Requirements for the lower half of a small cross joint, which lets a hanging rod follow a cow's sideways movement by a few degrees:

- It holds a 14 mm pin, the datum, at both ends.
- On the pin turns a hub of 25 mm diameter, 33 mm wide over its bearing flanges, with 0.5 mm of float on each side. The rod leaves the hub downward.
- The joint's upper half has a flat underside, 30 mm wide, 27 mm above the pin's axis. The two halves become one piece.
- The rod pushes up with 615 N at worst.
- The place is wet with urine and is hosed down.
- 100 a year are needed.

A folded U does this with one blank and two bends. The hub and its float set the inside width at 34 mm. The back of the U must reach 27 mm above the pin, so with 3 mm sheet its inner face is at 24 mm and clears the hub by 11.5 mm.

Thickness isn't critical for strength: 615 N on two cheeks of 14 × 3 mm is 7 MPa of bearing pressure. The 3 mm sheet gives the weld to the upper half a sound edge.

The cheeks are 30 mm wide and end in a 15 mm radius round the pin, which leaves even metal about the hole and no corner to catch. The holes are 14.3 mm, laser-cut; the pin doesn't need a tighter fit, as the hub turns on its own bearings. 304 is passivated after welding.

CAD program (CadQuery, mm):

```python
"""Lower yoke."""

import cadquery as cq

PIN_PLAY = 0.3
PIN_D = 14
YOKE_T, YOKE_GAP, YOKE_WEB, YOKE_W = 3, 34, 24, 30

LEG_END = -20  # the cheeks start long and are then trimmed round the pin

# The folded sheet: inside radius YOKE_T, outside radius 2 * YOKE_T
inside = (
    cq.Workplane("XY", origin=(0, 0, LEG_END))
    .box(YOKE_GAP, YOKE_W, YOKE_WEB - LEG_END, centered=(True, True, False))
    .edges("|Y and >Z")
    .fillet(YOKE_T)
)
sheet = (
    cq.Workplane("XY", origin=(0, 0, LEG_END))
    .box(YOKE_GAP + 2 * YOKE_T, YOKE_W, YOKE_WEB + YOKE_T - LEG_END, centered=(True, True, False))
    .edges("|Y and >Z")
    .fillet(2 * YOKE_T)
    .cut(inside)
)

# The side outline, round about the pin
outline = (
    cq.Workplane("YZ")
    .moveTo(-YOKE_W / 2, 40)
    .lineTo(-YOKE_W / 2, 0)
    .threePointArc((0, -YOKE_W / 2), (YOKE_W / 2, 0))
    .lineTo(YOKE_W / 2, 40)
    .close()
    .extrude(30, both=True)
)

pin_hole = cq.Workplane("YZ").circle((PIN_D + PIN_PLAY) / 2).extrude(100, both=True)

yoke = sheet.intersect(outline).cut(pin_hole)

result = yoke
```
